A robot's tool flange turns round the free end of a fixed tube that guards the torch cable. The tube is held only at its far end, some 150 mm away, and a lip seal just above this part needs it to run true.
- Tube: hard-anodised aluminium, 48 mm outside.
- Flange: 52 mm bore, 6 mm deep, ending on a ledge of 49 mm bore. The seal lies on the other side.
- The flange turns up to a full turn either way at 100 rpm.
- The torch cable may lean on the tube with about 50 N.
- The grease stays above the seal, so this place is dry.
- The part must stay in the flange without screws, and must not score the tube. 400 a year.

Dry running on a hard-anodised tube suits acetal. The load is light: 50 N over 48 × 5 mm, the length between the bore's chamfers, is 0.21 MPa, at a rubbing speed of π × 48 mm × 100 / 60 s = 0.25 m/s. A plain ring turned from acetal tube is enough.

It is 6 mm long, to fill its seat between ledge and seal. The outside is 52.08 mm, a light press in the 52 mm bore, so it turns with the flange and needs no fastening.

The bore is turned to 48.3 mm. Pressing the ring in closes it by up to 0.08 mm, which leaves at least 0.2 mm of play on the tube. That is free enough not to bind, while the tube can stray only about 0.1 mm from the middle under the seal's lip. All edges have 0.5 mm chamfers, which lead the ring into the flange and the tube into the ring.

CAD program (CadQuery, mm):

```python
"""Guide bush. Centres the free end of the wrist's guard tube under its seal."""

import cadquery as cq

EDGE = 0.5  # chamfer of turned edges
GRIP = 0.08
WRIST_TUBE = 48
TUBE_BUSH = (52, 6)

result = (
    cq.Workplane("XY")
    .circle((TUBE_BUSH[0] + GRIP) / 2)
    .circle((WRIST_TUBE + 0.3) / 2)
    .extrude(TUBE_BUSH[1])
    .faces("|Z")
    .edges()
    .chamfer(EDGE)
)
```
